Top cover for the drive compartment of a factory cart.

- It closes a sheet hood that is 486 mm wide and 384.5 mm long outside, open at the top and rear. Datum: the hood's front face, its middle, and the top of the 14 mm ledges along both sides.
- M4 threads lie 13.5 mm below the ledges: two in the front face, 170 mm either side of the middle, and two in the far side, 177.5 and 347.5 mm behind the front.
- A display sits 186.5 mm behind the front and 182 mm to the near side. Its body is 84 x 24 mm, its bezel 104 x 30 mm, and its M3 screws are 95 mm apart along the cart.
- Cables leave through the open rear, their tops 19 mm below the ledges.
- The deck's edge stands 5 mm behind the hood.
- It comes off for service. 120 a year, no press tools.

I make the lid as a shallow tray turned over the hood: 1.5 mm DC01, laser cut, folded and powder coated. It is 490 mm wide and 388.5 mm long, and the skirts stiffen the flat top.

The front and far skirts are drawn against the hood by screws through 5 mm holes. The other two get 1 mm of play, so folding errors don't stop the lid from going on. The display's cut-out and nut holes are shifted 0.5 mm to allow for this.

Front and side skirts are 22 mm deep to cover the screw line. At the rear that depth would reach 20.5 mm below the ledges and press on the cables, so the rear skirt is only 12 mm deep. It still leaves 2.5 mm to the deck's edge.

The display drops into an 85 x 25 mm opening. Its two M3 screws go into clinch nuts, so nobody has to hold a nut underneath.

The model, in CadQuery:

```python
"""Lid. Its front and far skirts are screwed against the hood, so its middle lies half the play to the near side.

x = 0 lies 2.5 in front of the hood's front face, y = 0 is the lid's own middle, and z = 0 is the lid's top, 1.5 above the ledges. LID_TOP and LID_SCREW_Z are heights above the floor.
"""

import cadquery as cq

SHEET = 2.5  # the cart's front wall, from x = 0; the hood's front face lies behind it
CLINCH = {3: (4.2, 6.3, 1.5), 4: (5.4, 7.9, 2), 5: (6.4, 8.7, 2)}  # self-clinching nuts by thread: hole, then diameter and height of the body
HOOD_SHEET, HOOD_BEND = 1.5, 3
HOOD_FRONT = SHEET
HOOD_REAR = 387
HOOD_WIDTH = 486
LID_TOP, LID_SKIRT = 282, 22
LID_PLAY = 1
LID_SCREW_Z, LID_SCREW_Y, LID_SCREW_X = 267, 170, (180, 350)
DISPLAY_AT = (189, -182)
DISPLAY_BODY = (84, 24)
DISPLAY_SCREWS = 95
ON = (True, True, False)


def channel(plane, start, end, start_depth, end_depth, t, radius):
    """Section of a folded channel by its outside sizes, its back on 0 and its legs down. The radius is the inside one."""
    r = radius + t
    return (
        plane.moveTo(start, -start_depth)
        .lineTo(start, -r)
        .tangentArcPoint((start + r, 0), relative=False)
        .lineTo(end - r, 0)
        .tangentArcPoint((end, -r), relative=False)
        .lineTo(end, -end_depth)
        .lineTo(end - t, -end_depth)
        .lineTo(end - t, -r)
        .tangentArcPoint((end - r, -t), relative=False)
        .lineTo(start + r, -t)
        .tangentArcPoint((start + t, -r), relative=False)
        .lineTo(start + t, -start_depth)
        .close()
    )


t, corner, aside = HOOD_SHEET, HOOD_SHEET + HOOD_BEND, LID_PLAY / 2
front, rear, width = HOOD_FRONT - t, HOOD_REAR + LID_PLAY + t, HOOD_WIDTH + LID_PLAY + 2 * t

lid = channel(
    cq.Workplane("YZ", origin=(front + corner + t, 0, 0)), -width / 2, width / 2, LID_SKIRT, LID_SKIRT, t, HOOD_BEND
).extrude(rear - front - 2 * (corner + t))
lid = lid.union(
    channel(cq.Workplane("XZ"), front, rear, LID_SKIRT, 12, t, HOOD_BEND)  # the rear skirt clears the cables' loops
    .extrude(width / 2 - corner - t, both=True)
)

# the skirts close the corners
skirt_height = LID_SKIRT - corner - t
for s in (-1, 1):
    lid = lid.union(
        cq.Workplane(origin=((front + rear) / 2, s * (width - t) / 2, -LID_SKIRT))
        .box(rear - front, t, skirt_height, centered=ON)
    )
lid = lid.union(
    cq.Workplane(origin=(front + t / 2, 0, -LID_SKIRT))
    .box(t, width - 2 * t - 1, skirt_height, centered=ON)
)

display = cq.Workplane(origin=(DISPLAY_AT[0], DISPLAY_AT[1] + aside, 0))
lid = lid.cut(
    display.rect(DISPLAY_BODY[0] + 1, DISPLAY_BODY[1] + 1).extrude(-t).edges("|Z").fillet(1)
)
lid = lid.cut(
    display.pushPoints([(-DISPLAY_SCREWS / 2, 0), (DISPLAY_SCREWS / 2, 0)]).circle(CLINCH[3][0] / 2).extrude(-t)
)

screw_z = LID_SCREW_Z - LID_TOP
lid = lid.cut(
    cq.Workplane("YZ", origin=(front, 0, screw_z))
    .pushPoints([(s * LID_SCREW_Y + aside, 0) for s in (-1, 1)])
    .circle(5 / 2)
    .extrude(t)
)
lid = lid.cut(
    cq.Workplane("XZ", origin=(0, width / 2, screw_z))
    .pushPoints([(x, 0) for x in LID_SCREW_X])
    .circle(5 / 2)
    .extrude(t)
)

result = lid
```
